Three cables, 3.6, 3.6 and 4 mm thick and lying side by side at 4.2 mm, enter a robot joint through a slot in its aluminium barrel. Nothing may chafe them on the slot's edges as the arm shakes. The barrel is 154 outside. Counted from the middle of the side port, the slot is 17 wide and runs from there to a point 42 mm along the barrel and 15.7 mm across, with round ends. Its wall is 20 deep for the first 29 mm and 5 beyond, and the motor inside is 112 across. From the slot's far end the cables go on along the barrel, and 83 mm from the port's middle they pass a ring inside it. Their way there is 16 × 10, centred 65 mm from the axis, with its outer half cut into the ring. Eighty a year.

This is an edge guard shaped like the slot: a long sleeve with round ends, 16.6 wide outside, so it drops in with 0.2 mm on each side for the adhesive. A 1.2 mm wall leaves 14.2 inside, and the row of cables takes 12.2.

It reaches from just under the barrel's surface down to 57 mm from the axis. That covers the full 20 mm of wall and stays 1 mm clear of the motor.

At the far end a window lets the cables turn along the barrel. It is 13.6 × 7.6, and they touch plastic there too. The metal way in the ring is 1.2 mm larger all round, but it starts 33 mm beyond the liner, which does not guard its edges. Shaking cables can reach them, so a braided sleeve must go over the row where it passes the ring. With a 0.5 mm wall it makes the row 13.2 wide, in a way of 16.

Curved faces, a slanting slot and a side window would need an awkward mould. Printing in PA12 powder makes it in one piece, and nylon is tough and slides well against cable sheaths. It leaves the printer grainy, though, so the inside and the rims must be vapour-smoothed before it is bonded in.

The part in build123d (millimetres):

```python
"""Loom liner 32. Bonded into a barrel's slot, so that the loom meets no metal edge there.

z is the barrel's axis, counted from the joint's output face; the side port points along x, and its middle lies at z = 85."""

import math
from dataclasses import dataclass
from build123d import *

RECESS = 3
SHAFT_SEAL_W = 4
RETAINER_T = 3
TUBE_FLOAT = 1.5  # room for the wave spring behind a centre tube's bearing, which slides 1.2 back and 3 forward
FLAT = 0.5
SLOT_W = 17
LOOM_WAY = (16, 10)
LINER_T, LINER_GAP = 1.2, 0.2  # a plastic lining keeps the loom off the edges of a barrel's slot
HOOP_SPARE, TAIL_ROOT = 1, 3  # a barrel is a thin shell. A hoop reaches a screw's diameter and so much more beside each row of saddle screws, and a ring begins so far before the tail
PLATE_T = 3
SINK = {2.5: 5, 3: 6.2, 4: 8, 5: 9.5, 6: 11, 8: 14.5, 10: 18}
LENGTHS = (5, 6, 8, 10, 12, 14, 16, 20, 22, 25, 30, 35, 40, 45, 50)


@dataclass(frozen=True)
class Core:
    """The motor end of a joint. Heights run from the output face toward the cap."""

    name: str
    face_z: float  # front and back of the output flange
    flange_z: float
    carrier_z: float  # where the reducer meets the carrier
    carrier_t: float
    cup_d: float
    stator: tuple  # outside, bore, stack
    rotor_seat: float
    shaft_bore: float
    bearing: tuple  # rotor bearings: name, bore, outside, width
    tube: tuple  # outside, bore
    tube_bearing: tuple
    ring_t: float  # brake ring
    ring_m: float  # thread of its screws
    brake_d: float  # friction brake; none on a pin brake
    pillars: tuple  # lengths: to the first encoder plate, to the second, to the board
    encoder_d: float
    lead_r: float  # where the motor's lead leaves
    seal_d: float  # the wave generator's recess: it leaves 2.4 round the opened retaining ring, for cone and pusher

    @property
    def shoulder_z(self):
        return self.carrier_z + self.carrier_t

    @property
    def bearing_z(self):
        """Front and back of the rotor's fixed bearing."""
        return self.shoulder_z - RETAINER_T - self.bearing[3], self.shoulder_z - RETAINER_T

    @property
    def retainer_r(self):
        """Of the retainer's screws."""
        return self.bearing[2] / 2 + 4

    @property
    def stack_z(self):
        return self.shoulder_z + 9

    @property
    def cup_z(self):
        return self.stack_z + self.stator[2] + 13

    @property
    def ring_z(self):
        return self.cup_z + self.ring_t

    @property
    def wall_r(self):
        return (self.cup_d + self.stator[0]) / 4

    @property
    def set_screw(self):
        """Its length, and where its head lies when its tip bears on the stator."""
        length = min(8, (self.cup_d - self.stator[0]) // 2)
        return length, Rot(0, 0, STATOR_SCREW) * Pos(self.stator[0] / 2 + length, 0, self.stack_z + self.stator[2] / 2) * Rot(0, 90, 0)

    @property
    def generator_z(self):
        """The wave generator's front, and the floor of its recess for seal and retaining ring."""
        return self.flange_z + 7, self.flange_z + 14

    @property
    def hub_z(self):
        """Where the brake's hub begins and ends."""
        return self.cup_z - RECESS + self.bearing[3], track_z(self, 0) - TRACK_PLAY

    @property
    def flats(self):
        """For wave generator and friction brake: distance from the axis, from and to."""
        b = self.bearing[1]
        return [((b - 2) / 2 - FLAT, self.generator_z[0] + SHAFT_SEAL_W, self.bearing_z[0])] + [((b - 1) / 2 - FLAT, *self.hub_z)] * bool(self.brake_d)

    @property
    def plate_z(self):
        return self.ring_z + self.pillars[0], self.ring_z + self.pillars[0] + PLATE_T + self.pillars[1]

    @property
    def end_z(self):
        return self.plate_z[1] + PLATE_T

    @property
    def end_t(self):
        return self.tube_bearing[3] + TUBE_FLOAT + 1.5

    @property
    def board_z(self):
        return self.end_z + self.end_t + self.pillars[2]


@dataclass(frozen=True)
class Size:
    """One size of joint. Angles run from the side port."""

    name: str
    core: Core
    d: float  # barrel
    length: float
    port_z: float
    mouth: float
    pilot: float  # spigot of the output face
    bolts: tuple  # output face and port: count, thread, radius
    dowel: float
    fixed: tuple  # reducer's fixed ring: outside, screw circle, thread, pilot in its back
    output: tuple  # reducer's output ring: outside, screw circle, thread, how far it stands out
    ties: tuple  # barrel to carrier: thread, radius, angles, grip; a dowel on their circle takes the torque
    saddle: tuple  # saddle screws: thread, length, offset across, offsets along
    saddle_dowel: tuple  # offset across, offset along
    loom: tuple  # cable way in the barrel's wall: radius, angle, how far its slot runs from the port
    tail: tuple  # spigot at the cap's end: diameter, length
    shell: tuple  # the barrel behind its shoulder: wall, and the bore of the tail's ring
    flutes: tuple  # milled through ring and hoops, down to the ties' seat: width, and from and to which angle each runs
    cap: tuple = ()  # straight part, chamfer, dome, radius and angles of its screws, their pillars' length
    mount: tuple = ()  # mounting ring: bore, thickness
    cones: tuple = ()  # its cone-point screws: thread, length, height, angles

    @property
    def tooth_d(self):
        """A strain wave gear's size is its pitch diameter in tenths of an inch."""
        return round(2.54 * int(self.name), 1)

    @property
    def gland_z(self):
        """The middle of the output's lip seal."""
        return 3.5 if self.mount else self.core.flange_z / 2

    @property
    def bolt_angles(self):
        return spaced(self.bolts[0], 180 / self.bolts[0])

    @property
    def tie_dowel(self):
        """Its diameter, and its place on the carrier's shoulder."""
        return max(self.ties[0], 4), Pos(-self.ties[1], 0, self.core.shoulder_z)

    @property
    def fixed_screw(self):
        """Length of the screws through the reducer's fixed ring."""
        grip = self.core.carrier_z - self.core.flange_z - self.output[3]
        return min(length for length in LENGTHS if length >= grip + 1.5 * self.fixed[2])

    @property
    def flute_r(self):
        """How far out the flutes reach: they clear the heads of the ties."""
        return self.ties[1] + SINK[self.ties[0]] / 2

    @property
    def reliefs(self):
        """Where the barrel is turned out to its wall, between its hoops and behind them: diameter, from and to."""
        rows, hoop, d = [self.port_z + along for along in self.saddle[3]], self.saddle[0] + HOOP_SPARE, self.d - 2 * self.shell[0]
        between = [(d, low + hoop, high - hoop) for low, high in zip(rows, rows[1:]) if high - low > 3 * hoop]
        return between + [(d, rows[-1] + hoop, self.length - TAIL_ROOT)]

    @property
    def bite(self):
        return min(2 * self.bolts[1], 8)

    def spot(self, across, m):
        """How high above the barrel's axis a spot face lies that is just whole."""
        return math.floor(math.sqrt((self.d / 2) ** 2 - (abs(across) + (m + 3) / 2) ** 2) - 0.2)


C32 = Core("32", 2, 14, 56, 14, 112, (94, 61, 26), 48, 34, ("6808", 40, 52, 7), (32, 24), ("6806", 30, 42, 7), 10, 4, 90, (35, 15, 8), 60, 42.5, 47)
J32 = Size("32", C32, 154, 171, 85, 147, 122, (12, 5, 67), 4, (142, 132, 5, 114), (110, 100, 5, 15), (6, 65.5, (60, 90, 150), 10), (6, 20, 34, (-8, 7, 22)), (-14, 24), (65, 14, 42), (148, 7), (5, 130), (20, ((48, 106), (134, 226), (254, 312))), (54, 18, 7, 68, (0, 120, 240), 40), (118, 17), (8, 16, 10, (0, 30, 60, 120, 150, 180, 210, 240, 300, 330)))
STATOR_SCREW = 300
READER_T, TRACK_T, TRACK_GAP, TRACK_PLAY = 4.5, 6, 0.5, 0.5  # encoders; a magnet ring slides until a feeler gives its gap, and a set screw holds it


def polar(r, angle):
    return r * math.cos(math.radians(angle)), r * math.sin(math.radians(angle))


def spaced(count, start=0):
    return [start + 360 * k / count for k in range(count)]


def half_section(corners):
    """The sketch to revolve, from (diameter, height) corners; a third number chamfers that corner."""
    with BuildSketch(Plane.XZ) as sketch:
        with BuildLine():
            Polyline([(c[0] / 2, c[1]) for c in corners], close=True)
        make_face()
        for d, z, size in (c for c in corners if len(c) == 3):
            chamfer(sketch.vertices().sort_by_distance((d / 2, z, 0))[0], size)
    return sketch.sketch


def port_face(size, height, turn=0):
    """On a joint: z along the port, x toward the cap."""
    return Rot(0, 0, turn) * Plane((height, 0, size.port_z), (0, 0, 1), (1, 0, 0)).location


def loom_slot(s, width):
    """Under the saddle: from the port's middle to the loom's way in the wall."""
    loom_r, loom_angle, reach = s.loom
    with BuildSketch(Plane(port_face(s, s.d / 2))) as slot:
        with BuildLine() as run:
            Line((0, 0), (reach, -polar(loom_r, loom_angle)[1]))
        SlotArc(run.edges()[0], width)
    return slot.sketch


def loom_way(s, less=0):
    """A cutter for that way, from the slot to the cap's end."""
    (loom_r, loom_angle, reach), end = s.loom, s.length + s.tail[1]
    with BuildPart() as way:
        with BuildSketch(Plane.XY.offset(end)):
            with PolarLocations(loom_r, 1, loom_angle):
                SlotOverall(*(size - less for size in LOOM_WAY), rotation=90)
        extrude(amount=s.port_z + reach + 2 - end)
    return way.part


def track_z(c, k):
    """Where an encoder's magnet ring begins."""
    return c.plate_z[k] - READER_T - TRACK_GAP - TRACK_T


def revolved(corners):
    with BuildPart() as part:
        revolve(half_section(corners), Axis.Z)
    return part.part


def make_ring(bore, d, height, z=0, edge=()):
    return revolved([(bore, z, *edge), (d, z, *edge), (d, z + height, *edge), (bore, z + height, *edge)])


s = J32

width = SLOT_W - 2 * LINER_GAP
with BuildPart() as liner:
    extrude(loom_slot(s, width), amount=s.d / 2, dir=(-1, 0, 0))
    extrude(loom_slot(s, width - 2 * LINER_T), amount=s.d / 2, dir=(-1, 0, 0), mode=Mode.SUBTRACT)
    add(make_ring(s.core.cup_d + 2, s.d - 2 * LINER_GAP, s.length), mode=Mode.INTERSECT)
    add(loom_way(s, 2 * LINER_T), mode=Mode.SUBTRACT)

result = liner.part
```
